Twenty a year are needed of a humanoid's right shin body, which backs up an aluminium spar, turns on a free pivot at the knee, carries an ankle bracket and must stop the knee 8° past straight under the robot's 177 N with the drive off. From the knee axis, with x down the shin, y rearward and z outward, the spar's face is at z = 20.5, with a 12 × 16 rib at x = 84, tapped M4 from behind at z = 15, and an end lug 40 wide from x = 157.7, both reaching in to z = 11; the pivot's 15 mm stub seats at z = −31, held by six 2.2 mm thread-forming screws on a 24 mm circle, the knee fills radius 50.5, and the bracket meets the shin at x = 169.65, with screw holes for M4 at y = −14 and 5, z = −3, and 4.4 mm locating holes at (−22, 5) and (14, −8). The thigh offers a track of 42.5 floor radius, from z = −5.1 to 13.5, that ends 14° behind the leg's line; its 15 mm rubber buffer meets the shin's back at x = 64, z = 4 with the knee bent 123°, and a cable coupling of 13.6 × 5.2 × 20 is housed inside.

A stop at the knee could be a separate metal part, but the load is small: 8° past straight the knee is only 220 × sin 4° = 15 mm off the line of load, so 177 N makes 2.7 N m. A hook grown onto the body is enough, and sintering PA12 gives it for nothing. It is 17 mm wide, runs with 0.8 play in the track, and its face stands at 22°, 8 beyond the track's end.

The rest is a channel with 3 mm walls, closed by the spar. Pockets take the spar's rib and lug. The inner blade is 4.5 mm thick.

At the lower end two pegs of 4 × 3 mm locate the bracket, and two 5 mm holes take melted-in M4 inserts. A slot of 26 × 8 in the back lets the knee's plug in; a hatch of 48 × 18 lies over the coupling's cradle, so the joint can be tied and the ankle's cable leaves there.

CAD program (FreeCAD, mm):

```python
"""Right shin. It is drawn as the left one, with its back on +y, and mirrored at the end: the finished part has its back on -y."""

import math
import FreeCAD as App
import Part
from FreeCAD import Vector

LINK = 220  # upper arm, thigh and shin, from axis to axis
BODY_L = 27
FLANGE_FACE = 7
OUT_CIRCLE, OUT_ANGLES = 24, range(30, 360, 60)
SOCKET_W = 13.6
SOCKET_H = 5.2
SOCKET_L = 11
PLUG_L = 9
HALF = BODY_L / 2
SPAR_IN = HALF + FLANGE_FACE
BLADE_IN, BLADE_OUT = -26.5, -31
EYE_R, EYE_ROUND, BLADE_L = 16, 1.5, 66
SWEEP_R = 50.5  # room of a fork round the cheeks
IDLER_BEARING = (15, 21, 4)  # 6702
IDLER_SCREW = 2.2
CLEAR = {2: 2.4, 2.2: 2.4, 3: 3.4, 4: 4.5}
LUG_Z, CROSS_Z, RIB_W, RIB_L = 11, 15, 12, 16  # ribs on the spars take screws from behind
LINK_WALL, CROSS_SEAT = 3, 11
CABLE_SLOT = (26, 8)
SHIN_CABLE_IN = 74
SHIN_CABLE_Z = -11
SHIN_COUPLING, CRADLE_T, CRADLE_PLAY = (120, 14, 2), 2, 0.2  # the socket's mouth
SHIN_HATCH = (132, 48, 18)  # x, length and width of the opening over the shin's cradle; the ankle's lead leaves by it, behind the bracket
KNEE_STRETCH, TRACK_END, TRACK_R = 8, 14, 42.5  # so far past straight, a hook on the shin meets the end of a track in the knee's bridge: that end's angle, and the track's floor
HOOK_X, HOOK_Y, HOOK_W, HOOK_THROAT, HOOK_PLAY = (37, 56), 28, 17, 49, 0.8  # the throat's radius passes the rest of the bridge
ANGLE_T = 6.35  # wall of the ankle bracket
SHIN_END = LINK - 44 - ANGLE_T
SHIN_EDGE = ((48, EYE_R, 120), (SHIN_END, 30, 5.5))
SHIN_RIBS, SHIN_LUG, SHIN_SCREWS_Y, SHIN_INSERT_Z = (84,), 12, 14, -3
SHIN_ROWS = ((42, -28.5, 3), (56, -28.5, 3), (70, -27.5, 4), (88, -24, 5), (108, -19.5, 6), (128, -15.8, 6), (148, -13.5, 6), (SHIN_END - 6, -12.6, 5.5), (SHIN_END + 2, -12.5, 5.5))
SHIN_PEGS, SHIN_PEG = ((-22, 5), (14, -8)), (4, 3)  # y, z on the shin's end: they locate the ankle bracket
BUS_D = 4
X, Y, Z = Vector(1, 0, 0), Vector(0, 1, 0), Vector(0, 0, 1)
FLAT = App.Rotation()
END_VIEW = App.Rotation(Vector(1, 1, 1), 120)  # profiles in (y, z), extruded along x
SIDE_VIEW = App.Rotation(Vector(1, 1, 1), 240)  # profiles in (z, x), extruded along y


def polar(r, angle):
    return r * math.cos(math.radians(angle)), r * math.sin(math.radians(angle))


def line(a, b):
    return Part.LineSegment(a, b).toShape()


def arc(a, b, c):
    return Part.Arc(a, b, c).toShape()


def outline(*corners):
    """A closed wire round corners (x, y) or (x, y, radius)."""
    points = [Vector(c[0], c[1], 0) for c in corners]
    count = len(points)
    bends = []
    for i, corner in enumerate(corners):
        p = points[i]
        if len(corner) == 2:
            bends.append((p,))
            continue
        r = corner[2]
        a = (points[i - 1] - p).normalize()
        b = (points[(i + 1) % count] - p).normalize()
        half = a.getAngle(b) / 2
        middle = (a + b).normalize()
        run = r / math.tan(half)
        bends.append((p + a * run, p + middle * (r / math.sin(half) - r), p + b * run))
    edges = []
    for i, bend in enumerate(bends):
        if len(bend) == 3:
            edges.append(arc(*bend))
        edges.append(line(bend[-1], bends[(i + 1) % count][0]))
    return Part.Wire(edges)


def slab(wire, z0, z1, turn=FLAT):
    solid = Part.Face(wire).extrude(Vector(0, 0, z1 - z0))
    solid.Placement = App.Placement(turn.multVec(Vector(0, 0, z0)), turn)
    return solid


def block(x0, x1, y0, y1, z0, z1):
    return Part.makeBox(x1 - x0, y1 - y0, z1 - z0, Vector(x0, y0, z0))


def make_pin(d, length, base, direction):
    pin = Part.makeCylinder(d / 2, length, base, direction)
    return pin.makeChamfer(d / 10, [e for e in pin.Edges if isinstance(e.Curve, Part.Circle)])


def half_depth(x):
    """Half the shin's width at x, from the bend at its neck on."""
    (neck_x, neck_y, r), (end_x, end_y, _) = SHIN_EDGE
    slope = (end_y - neck_y) / (end_x - neck_x)
    angle = math.atan(slope)
    run = r * math.tan(angle / 2)
    if x < neck_x + run * math.cos(angle):
        return neck_y + r - math.sqrt(r ** 2 - max(x - neck_x + run, 0) ** 2)
    return neck_y + slope * (x - neck_x)


def rib_outline(x, play=0):
    x0, x1, y = x - RIB_L / 2 - play, x + RIB_L / 2 + play, RIB_W / 2 + play
    return outline((x0, -y, 2), (x1, -y, 2), (x1, y, 2), (x0, y, 2))


SHIN_INSERTS = [(y, SHIN_INSERT_Z) for y in (-SHIN_SCREWS_Y, SHIN_SCREWS_Y - 9)]


def inner_blade(length, r=9):
    w, k = EYE_R, r * (1 - math.sqrt(0.5))
    wire = Part.Wire([
        line(Vector(0, -w, 0), Vector(length - r, -w, 0)),
        arc(Vector(length - r, -w, 0), Vector(length - k, -w + k, 0), Vector(length, -w + r, 0)),
        line(Vector(length, -w + r, 0), Vector(length, w - r, 0)),
        arc(Vector(length, w - r, 0), Vector(length - k, w - k, 0), Vector(length - r, w, 0)),
        line(Vector(length - r, w, 0), Vector(0, w, 0)),
        arc(Vector(0, w, 0), Vector(-w, 0, 0), Vector(0, -w, 0)),
    ])
    blade = slab(wire, BLADE_OUT, BLADE_IN)
    return blade.makeFillet(EYE_ROUND, [e for e in blade.Edges if e.BoundBox.ZMax < BLADE_OUT + 0.1])


def idler_holes():
    depth = BLADE_IN - BLADE_OUT
    tools = [Part.makeCylinder((IDLER_BEARING[0] + 0.2) / 2, depth, Vector(0, 0, BLADE_OUT))]
    for angle in OUT_ANGLES:
        x, y = polar(OUT_CIRCLE / 2, angle)
        tools.append(Part.makeCylinder((IDLER_SCREW - 0.5) / 2, depth, Vector(x, y, BLADE_OUT)))
    return tools


def link_loft(rows, wall=0):
    """A channel along x, flat toward the spar and sculpted on the inner side; with wall, the room in it."""
    sections = []
    for x, z, r in rows:
        y, top, low, corner = half_depth(x) - wall, SPAR_IN + wall, z + 1.1 * wall, max(r - wall, 1.5)
        section = outline((-y, low, corner), (y, low, corner), (y, top), (-y, top))
        section.Placement = App.Placement(Vector(x, 0, 0), END_VIEW)
        sections.append(section)
    return Part.makeLoft(sections, True, False, False, 8)


def cradle():
    """A shelf between two notched walls, which keep plug and socket together and take the cable's pull."""
    x, y, z = SHIN_COUPLING
    half, top = SOCKET_W / 2, SOCKET_H / 2
    near, far, notch = x - PLUG_L - CRADLE_PLAY, x + SOCKET_L + CRADLE_PLAY, BUS_D / 2 + CRADLE_PLAY
    shelf = block(near, far, y - top - CRADLE_T, y - top, z - half, z + half)
    walls = [block(x0, x0 + CRADLE_T, y - top - 3 * CRADLE_T, y + top, z - 30, z + half) for x0 in (near - CRADLE_T, far)]
    piece = shelf.multiFuse(walls).removeSplitter()
    return piece.cut(block(near - 5, far + 5, y - top, y + 40, z - notch, z + notch))


def hollow_link(body, rows, span, ribs):
    """Hollows a body from x = span[0] to span[1], and leaves its cradle, and a cross wall at each of the spar's ribs."""
    room = link_loft([row for row in rows if row[0] > span[0] - 10], LINK_WALL)
    room = room.common(block(*span, -40, 40, -40, 40))
    room = room.cut(cradle())
    for x in ribs:
        room = room.cut(block(x - RIB_L / 2 - 2.5, x + RIB_L / 2 + 2.5, -40, 40, LUG_Z - 3 + 4 - 4, 40))
    body = body.cut(room)
    for x in ribs:
        body = body.cut(slab(rib_outline(x, 0.15), LUG_Z - 0.5, SPAR_IN))
        body = body.cut(Part.makeCylinder(CLEAR[4] / 2, 40, Vector(x, 0, CROSS_Z), Y))
        body = body.cut(Part.makeCylinder(7.6 / 2, 40 - CROSS_SEAT, Vector(x, CROSS_SEAT, CROSS_Z), Y))
    return body


def cable_slot(x, z, size=CABLE_SLOT, floor=8):
    r = size[1] / 2
    x0, x1 = x - size[0] / 2 + r, x + size[0] / 2 - r
    wire = Part.Wire([
        line(Vector(x0, floor, z - r), Vector(x1, floor, z - r)),
        arc(Vector(x1, floor, z - r), Vector(x1 + r, floor, z), Vector(x1, floor, z + r)),
        line(Vector(x1, floor, z + r), Vector(x0, floor, z + r)),
        arc(Vector(x0, floor, z + r), Vector(x0 - r, floor, z), Vector(x0, floor, z - r)),
    ])
    return Part.Face(wire).extrude(Vector(0, 40 - floor, 0))


def knee_hook(z0, z1):
    """At the back of the shin's crotch; its radial face stops the knee before the cable's loop tightens."""
    face, (tip, root) = TRACK_END + KNEE_STRETCH, HOOK_X
    # the throat is a quarter disc below the radial face, with a round where the face meets the rim
    r = 1.5
    centre = Vector(math.sqrt((HOOK_THROAT - r) ** 2 - r ** 2), -r, 0)
    on_face = Vector(centre.x, 0, 0)
    on_rim = centre * (HOOK_THROAT / (HOOK_THROAT - r))
    middle = centre + (on_face + on_rim - centre * 2).normalize() * r
    low = Vector(0, -HOOK_THROAT, 0)
    throat = Part.Wire([
        line(Vector(0, 0, 0), on_face),
        arc(on_face, middle, on_rim),
        arc(on_rim, Vector(*polar(HOOK_THROAT, -45), 0), low),
        line(low, Vector(0, 0, 0)),
    ])
    hook = slab(outline((tip, 0), (root, 0), (root, HOOK_Y, 10), (tip, HOOK_Y, 4)), z0, z1)
    hook = hook.cut(slab(throat, z0, z1, App.Rotation(Z, face)))
    return hook.cut(Part.makeCylinder(TRACK_R + HOOK_PLAY, z1 - z0, Vector(0, 0, z0)))


def make_left_shin():
    piece = link_loft(SHIN_ROWS)
    piece = piece.common(slab(outline((0, -40), (SHIN_END - 10, -40), (SHIN_END, -26), (SHIN_END, 26), (SHIN_END - 10, 40), (0, 40)), -40, 40))
    piece = piece.cut(slab(outline((SPAR_IN + 1, 0), (SPAR_IN + 1, SWEEP_R + 2), (BLADE_IN, SWEEP_R + 2, 5), (BLADE_IN, 0)), -40, 40, SIDE_VIEW))
    piece = piece.fuse(inner_blade(BLADE_L)).removeSplitter()
    piece = piece.fuse(knee_hook(HALF - HOOK_PLAY - HOOK_W, HALF - HOOK_PLAY)).removeSplitter()
    piece = hollow_link(piece, SHIN_ROWS, (60, SHIN_END - SHIN_LUG - 3), SHIN_RIBS) if False else hollow_shin(piece)
    lug_y = SHIN_SCREWS_Y + 6 + 0.2
    piece = piece.cut(block(SHIN_END - SHIN_LUG - 0.2, SHIN_END + 0.2, -lug_y, lug_y, LUG_Z - 0.5, SPAR_IN))
    for y, z in SHIN_INSERTS:
        piece = piece.cut(Part.makeCylinder(5 / 2, 11, Vector(SHIN_END - 11, y, z), X))
    piece = piece.cut(cable_slot(SHIN_CABLE_IN, SHIN_CABLE_Z))
    piece = piece.cut(cable_slot(SHIN_HATCH[0], SHIN_COUPLING[2], SHIN_HATCH[1:], SHIN_COUPLING[1] + SOCKET_H / 2))
    for y, z in SHIN_PEGS:
        piece = piece.fuse(make_pin(SHIN_PEG[0], SHIN_PEG[1] + 1, Vector(SHIN_END - 1, y, z), X))
    for hole in idler_holes():
        piece = piece.cut(hole)
    return piece.removeSplitter()


def hollow_shin(piece):
    return hollow_link(piece, SHIN_ROWS, (60, SHIN_END - SHIN_LUG - 3), SHIN_RIBS)


result = make_left_shin().mirror(Vector(0, 0, 0), Y)
Part.show(result)
```
